This pinion takes the drive from a bell-shaped wheel to the next gear of a servo. Heights are from the thrust face of its lower bush.

- Bushes: 2 mm H7 bores, one from -2.5 to 0, the other from 4.4 to 6.9 mm, both closed at their far ends.
- Bell: its roof, from 0.2 to 1.7 mm, must sit fast on the pinion. Its hole can be shaped to suit.
- Driven wheel: 35 teeth, module 0.4, 20 degrees, profile shift -0.4, axis 9.0 mm away, teeth from 2.1 to 4.0 mm.
- Torque 0.28 N m at stall, 700 rpm; grease for life.
- Play in the bushes shows at the servo's output, so keep it small.
- One per servo, 100,000 a year.

Ten teeth follow from the spacing: 2 x 9.0 / 0.4 - 35. With a shift of +0.4 the root is 3.32 mm across. A 2 mm bore for a separate pin would leave 0.66 mm under teeth 0.84 mm high, with 140 N on them at stall. So pinion and shaft are one piece.

The toothed part is 4.2 mm long, which leaves 0.2 mm of end play. Its lower 1.7 mm is turned down to 4.2 mm across, so the pinion's own teeth key the bell, which stops against the shoulder above.

The journals are 1.99 mm across and 2.4 mm long, so they stay at least 0.1 mm short of the closed ends. The upper one carries about 100 N at stall and bends to about 170 MPa, which is little for this steel.

16MnCr5 is turned, hobbed and case-hardened. Both journals are then ground in one holding, so that they are in line.

CAD program (CadQuery, mm):

```python
"""Second pinion."""

from math import acos, cos, pi, radians, sin, tan
import cadquery as cq

EDGE_BREAK = 0.2


class Teeth:
    def __init__(self, module, count, shift, backlash, topped=0):
        self.module = module
        self.count = count
        self.shift = shift
        self.backlash = backlash
        self.topped = topped


TOPPED = 0.15  # modules off the pinions' tips, which leaves lands of half a module; the contact ratios are 1.35
PINION_2 = Teeth(0.4, 10, 0.4, 0.015, TOPPED)
PRESSURE_ANGLE = 20


def pitch_r(teeth):
    return teeth.module * teeth.count / 2


def tip_r(teeth):
    return pitch_r(teeth) + teeth.module * (1 + teeth.shift - teeth.topped)


def root_r(teeth):
    return pitch_r(teeth) + teeth.module * (teeth.shift - 1.25)


BORE_D, JOURNAL_PLAY, JOURNAL_L, PIN_CHAMFER = 2, 0.01, 2.4, 0.2  # all bores are 2 H7
JOURNAL_D = BORE_D - JOURNAL_PLAY
PINION_2_L = 4.2
STUB_2_D = 4.2
STUB_2_L = 1.7


def polar(radius, angle):
    return radius * cos(angle), radius * sin(angle)


def gear_outline(teeth):
    """Involute teeth with rounded roots. A tooth points along +x."""
    alpha, pitch = radians(PRESSURE_ANGLE), 2 * pi / teeth.count
    base = pitch_r(teeth) * cos(alpha)
    thickness = teeth.module * (pi / 2 + 2 * teeth.shift * tan(alpha)) - teeth.backlash

    def half_angle(radius):
        roll = acos(min(base / radius, 1))
        return thickness / (2 * pitch_r(teeth)) + tan(alpha) - alpha - tan(roll) + roll

    root = root_r(teeth)
    foot = root + 0.2 * teeth.module
    flank = [foot + (tip_r(teeth) - foot) * k / 4 for k in range(5)]
    outline = cq.Workplane("XY").moveTo(*polar(foot, -half_angle(foot)))
    for k in range(teeth.count):
        middle = k * pitch
        points = [polar(r, middle - half_angle(r)) for r in flank] + [polar(tip_r(teeth), middle)]
        points += [polar(r, middle + half_angle(r)) for r in flank[::-1]]
        points += [polar(root, middle + pitch / 2), polar(foot, middle + pitch - half_angle(foot))]
        for i in range(1, len(points), 2):
            outline = outline.threePointArc(points[i], points[i + 1])
    return outline.close()


def turned(corners):
    """A half section of (radius, height) corners, revolved about z."""
    return cq.Workplane("XZ").polyline(corners).close().revolve(360, (0, 0), (0, 1))


def pinion_blank(teeth, length, stub_d, stub_l):
    """Half section of a pinion's outside, from the end of its stub."""
    return [(stub_d / 2 - EDGE_BREAK, 0), (stub_d / 2, EDGE_BREAK), (stub_d / 2, stub_l), (tip_r(teeth), stub_l),
            (tip_r(teeth), length - EDGE_BREAK), (tip_r(teeth) - EDGE_BREAK, length)]


def pinion(teeth, length, stub_d, stub_l):
    blank = [(r + 0.1 * (r >= tip_r(teeth)), z) for r, z in pinion_blank(teeth, length, stub_d, stub_l)]
    return gear_outline(teeth).extrude(length).intersect(turned([(0, 0), *blank, (0, length)]))


result = (
    cq.Workplane("XY", origin=(0, 0, -JOURNAL_L))
    .circle(JOURNAL_D / 2)
    .extrude(PINION_2_L + 2 * JOURNAL_L)
    .edges("%CIRCLE")
    .chamfer(PIN_CHAMFER)
    .union(pinion(PINION_2, PINION_2_L, STUB_2_D, STUB_2_L))
)
```
